This fitting joins a folding rotor arm's tube to a fork on a spraying drone. Distances run along the arm from the fork's centre. The tube is 25 mm across, starts at 64 mm and has a 3 mm upright cross hole at 80 mm. The fork offers a round trough, 26 mm wide at 15 mm and 26.8 mm at its end, 58 mm out. An upright 5 mm pin stands at 24 mm, 15 mm to one side, in bushes 7 mm outside. There the fork's faces are 26.4 mm apart, and a 1.5 mm TPU washer at each end of the hinge's eye, squeezed by 0.25 mm, keeps the folded arm in place. A locking sleeve needs a 32 by 2 mm male thread from 60 to 72 mm, then slides outward on a 30 mm bore. Folded, the arm rests on a flat wall 6.5 mm from the pin's axis and 20 degrees off the arm. The rotor lifts 50 N at 436 mm, and a hand may push it as hard when folded. A 5 mm cable passes through. Outdoors, wet; 64,000 a year.

The lock works only if the tongue fills the trough, so the tongue follows the trough's taper with 0.2 mm less diameter. I mould the piece in glass-filled nylon with a slide from each end: one forms the cable way, the other the tube's socket. The thread is chased and the eye reamed afterwards.

Bending is high where the tongue leaves the fork. There 50 N × 378 mm = 18.9 N m acts on a ring of 26.6 by 18.9 mm, about 14 MPa, which this nylon bears easily.

The tube sits 48 mm deep in a thin socket and is bonded; a cross pin fixes its angle, so the motor stands upright. The eye is 12 mm across and 23.9 mm high, for a bush from each end. A web 4.4 mm thick grows from it into a heel 25 mm long, which spreads the folded arm's push along the stop.

The model, in OpenSCAD:

```openscad
// Hinge end.

$fn = 96;

MOTOR_CIRCLE = 1500;
ROTORS = 8;
FORK_R = 365;
ARM_OUT = MOTOR_CIRCLE / 2 * cos(180 / ROTORS) - FORK_R;
ARM_ASIDE = MOTOR_CIRCLE / 2 * sin(180 / ROTORS);
ARM_L = norm([ARM_OUT, ARM_ASIDE]);
OUTER_D = 25;
OUTER_L = 338;
GLUE = 0.2;
BRANCH_L = 60;
TROUGH_D = 26;
PIN_AT = [24, 15];
BUSH_D = 7;
EYE_R = 6;
EYE_H = 23.9;
HEEL = 6.5;
HEEL_ANGLE = 20;
HEEL_L = 25;
HEEL_T = 4.4;
TUBE_PIN = 80;
PIN_SEAT = 2.96;
SLEEVE_THREAD = 32;
COLLAR_END = 72;
HINGE_END = 112;
SOCKET_D = 29.6;
TUBE_END = 33.5;
OUTER_START = ARM_L - TUBE_END - OUTER_L;
eps = 0.01;

function polar(r, angle, at = [0, 0]) = at + r * [cos(angle), sin(angle)];

function trough_d(x) = TROUGH_D + 2 * (x - 15) * tan(0.5);

// Extrudes a convex outline both ways from z = 0, narrowing by the draft.
module pad(h, draft) {
    hull() {
        linear_extrude(h, center = true)
            offset(delta = -h / 2 * tan(draft))
                children();
        linear_extrude(eps, center = true)
            children();
    }
}

// A round hole along x, narrowing by the draft.
module bore(start, end, d, draft) {
    length = end - start + eps;
    translate([start, 0, 0])
        rotate([0, 90, 0])
            cylinder(h = length, r1 = d / 2, r2 = d / 2 - length * tan(draft));
}

// Revolves a profile of [diameter, distance] about x.
module spin(profile) {
    rotate([90, 0, 90])
        rotate_extrude()
            polygon([for (p = profile) [p[0] / 2, p[1]]]);
}

module web() {
    x = PIN_AT[0];
    y = PIN_AT[1];
    heel = polar(HEEL, 90 - HEEL_ANGLE, PIN_AT);
    toe = polar(HEEL_L, -HEEL_ANGLE, heel);
    polygon([polar(3, 90 - HEEL_ANGLE, PIN_AT), [x + 3, y - 7], [toe[0], y - 7], toe, heel]);
}

module sleeve() {
    x = PIN_AT[0];
    difference() {
        spin([
            [0, x - 6],
            [trough_d(x - 6) - 0.2, x - 6],
            [trough_d(BRANCH_L) - 0.2, BRANCH_L],
            [SLEEVE_THREAD, BRANCH_L],
            [SLEEVE_THREAD, COLLAR_END],
            [SOCKET_D, COLLAR_END],
            [SOCKET_D, HINGE_END - 0.5],
            [SOCKET_D - 1, HINGE_END],
            [0, HINGE_END]
        ]);
        linear_extrude(28, center = true)
            polygon([[0, -14], [x, -14], [x - 6, 14], [0, 14]]);
    }
}

difference() {
    union() {
        sleeve();
        translate(PIN_AT)
            pad(EYE_H, 1)
                circle(EYE_R);
        pad(HEEL_T, 1)
            web();
    }
    bore(PIN_AT[0] - 7, OUTER_START, 19.6, 0.5);
    bore(OUTER_START, HINGE_END, OUTER_D + GLUE, -0.5);
    translate(PIN_AT)
        cylinder(h = 2 * EYE_H, d = BUSH_D, center = true);
    translate([TUBE_PIN, 0, 0])
        cylinder(h = 2 * SOCKET_D, d = PIN_SEAT, center = true);
}
```
